- The lid of a delivery robot's cabinet, with its screen, speaker and switches.
- Datum: the robot's centre, at the shells' upper rim. Y points to the guest's side.
- Shells: outline 430 × 520, corners R80. Their tongues rise 3.8 above the datum, with the outer face 1.6 inside the outline. They end at y = 180; from there round the guest's side a sheet-metal door header lies 1 to 3 above the datum, its edge 2.2 inside the outline.
- A flat sheet-metal roof lies 25 below the datum and carries this part; it may be drilled to suit.
- Touch screen: glass 250 × 165 × 2.4, body 232 × 148 × 11, bonded from above, near the guest.
- Stop switch: 22 panel hole, head 30 across and 31 high, at the far side. Two buttons and a port beside it, 16 panel holes, to lie under a loose cover. All four are sealed.
- Speaker 64 × 36 underneath, a waterproof box, taped on.
- Guests lean on it and strike the stop; drinks get spilt.
- 2,000 a year.

Everything a guest touches or spills on meets here, so the top is one ABS moulding, 3 mm thick, without open joints above. The speaker, taped on round its grille, closes the slots from below.

- **Slope:** it falls 2.4 degrees toward the guest. Water runs off everywhere but in the switch well, and the screen leans the right way.
- **Screen seat:** sunk by the glass's 2.4, with 0.4 mm of play a side at its floor and 0.8 at its mouth, so the glass lies flush.
- **Switch well:** about 179 × 85, its floor 18 above the datum. The stop's head stands clear of the surface, while the low buttons disappear under a cover. The well has no drain: a spilt drink can stand 18 deep over the buttons and the port until it is mopped out. Order the switches and the port to IP67, and keep the screw wells plugged.
- **Fixing:** four deep wells reach down to the roof, so screws hold the top from above and no one needs access inside. Two stand under the switch well and take the blows on the stop. All four mouths are 13.6 across, and one size of plug closes them.
- **Rim:** a 1.4 lip, 4 deep, laps over the shells' tongues and, round the guest's side, over the door header's edge. The header lies 0.8 inside the lip and 1 below the rim's step, so it bears the rim only once a leaning guest has bent it down by 1.

Walls have 1 degree of draft, and the outer edge is rounded R10.

CAD program (CadQuery, mm):

```python
"""Top."""

from math import hypot, radians, tan
import cadquery as cq

SIDES = (-1, 1)
width, length, corner = 430, 520, 80
wall = 3
draft = 1
cove = wall / 2  # the inside radius where two walls of a moulding meet; the outside has one wall more
lip = 1.4
lap = 4
shell_top = 995
top_z, top_slope, top_edge = 1029, 2.4, 10
well_size, well_y, well_z, well_corner = (180, 86), -105, 1013, 12
stop_at = (0, -116)
stop_d = 22
button_at, button_d = {"power": (-38, -116), "release": (38, -116), "service": (0, -84)}, 16
screen_y, screen_glass, screen_body = 130, (250, 165, 2.4), (232, 148, 11)  # 10.1 inch, 224 x 126 visible
speaker_y, grille, grille_pitch = -15, (44, 2.5), 5
top_screw_at = [(s * x, y) for x, y in ((70, -105), (146, 140)) for s in SIDES]
screw_well_d = 11
sheet = 2
roof_z = 968
CLEAR = {3: 3.4, 4: 4.5, 6: 6.6}


def slope(angle):
    return tan(radians(angle))


def rounded(plane, w, h, r):
    return cq.Workplane(plane).placeSketch(cq.Sketch().rect(w, h).vertices().fillet(r))


def plan(inset):
    """The cabinet's outline, drawn in by an inset."""
    return rounded("XY", width - 2 * inset, length - 2 * inset, corner - inset)


top_plane = cq.Plane((0, 0, top_z - shell_top), (1, 0, 0), (0, slope(top_slope), 1))


def top_body(inset):
    """The top's solid shape with its well and screen seat; with an inset, the room under it."""
    above = cq.Workplane(top_plane).workplane(offset=-inset).rect(2 * width, 2 * length).extrude(100)
    body = plan(inset).extrude(60, taper=draft).cut(above)
    body = body.faces(">Z").edges().fillet(top_edge - inset)

    well_plane = cq.Plane((0, well_y, 55), (1, 0, 0), (0, 0, -1))
    well = rounded(well_plane, *[size + 2 * inset for size in well_size], well_corner + inset).extrude(
        55 - (well_z - shell_top) + inset, taper=draft
    )
    body = body.cut(well)
    body = body.faces("|Z").faces(">Z").edges().fillet(cove + inset)
    face = body.faces(cq.selectors.ParallelDirSelector(top_plane.zDir)).val()
    body = body.newObject(face.innerWires()[0].Edges()).fillet(cove + wall - inset)

    seat_plane = cq.Plane(top_plane.toWorldCoords((0, screen_y, 1)), (1, 0, 0), top_plane.zDir * -1)
    seat = rounded(seat_plane, *[size + 2 + 2 * inset for size in screen_glass[:2]], 6 + inset).extrude(
        screen_glass[2] + 1 + inset, taper=10
    )
    return body.cut(seat)


well_mouth_z = [well_z if abs(y - well_y) < well_size[1] / 2 else top_z - y * slope(top_slope) for _, y in top_screw_at]


def screw_wells(grow, height=80):
    """The four wells through which the top is screwed to the roof: their hollow, or with a wall their outside. One plug fits all their mouths."""
    foot = roof_z + sheet + wall - shell_top - grow
    cones = []
    for (x, y), mouth in zip(top_screw_at, well_mouth_z):
        radius = screw_well_d / 2 + grow * 0.8 + (max(well_mouth_z) - mouth) * slope(1.5)
        cones.append(cq.Solid.makeCone(radius, radius + height * slope(1.5), height, cq.Vector(x, y, foot)))
    return cq.Workplane(obj=cq.Compound.makeCompound(cones))


def at_well_root(edge):
    """Whether an edge runs round a screw well where it meets the underside of the top."""
    center = edge.Center()
    return center.z > 10 and any(hypot(center.x - x, center.y - y) < screw_well_d for x, y in top_screw_at)


wells = screw_wells(wall).intersect(top_body(wall / 2)).union(screw_wells(wall, shell_top - roof_z))

top = (
    top_body(0)
    .cut(top_body(wall))
    .cut(plan(lip).extrude(lap, taper=draft))
    .union(wells)
)
top = top.edges("not %LINE").filter(at_well_root).fillet(cove)
top = top.cut(screw_wells(0))

screw_holes = (
    cq.Workplane("XY", origin=(0, 0, roof_z + sheet + wall - shell_top))
    .pushPoints(top_screw_at)
    .circle(CLEAR[4] / 2)
    .extrude(-2 * wall)
)
screen_hole = (
    rounded(cq.Plane((0, screen_y - 0.2, 0)), screen_body[0] + 3, screen_body[1] + 3, 4)
    .extrude(60)
)
panel_holes = (
    cq.Workplane("XY")
    .pushPoints([stop_at])
    .circle(stop_d / 2 + 0.2)  # 22 mm panel hole
    .pushPoints(list(button_at.values()))
    .circle(button_d / 2 + 0.1)  # 16 mm panel holes
    .extrude(60)
)
speaker_slots = (
    cq.Workplane("XY", origin=(0, speaker_y, 0))
    .rarray(1, grille_pitch, 1, 5)
    .slot2D(*grille)
    .extrude(60)
)

result = top.cut(screw_holes).cut(screen_hole).cut(panel_holes).cut(speaker_slots)
```
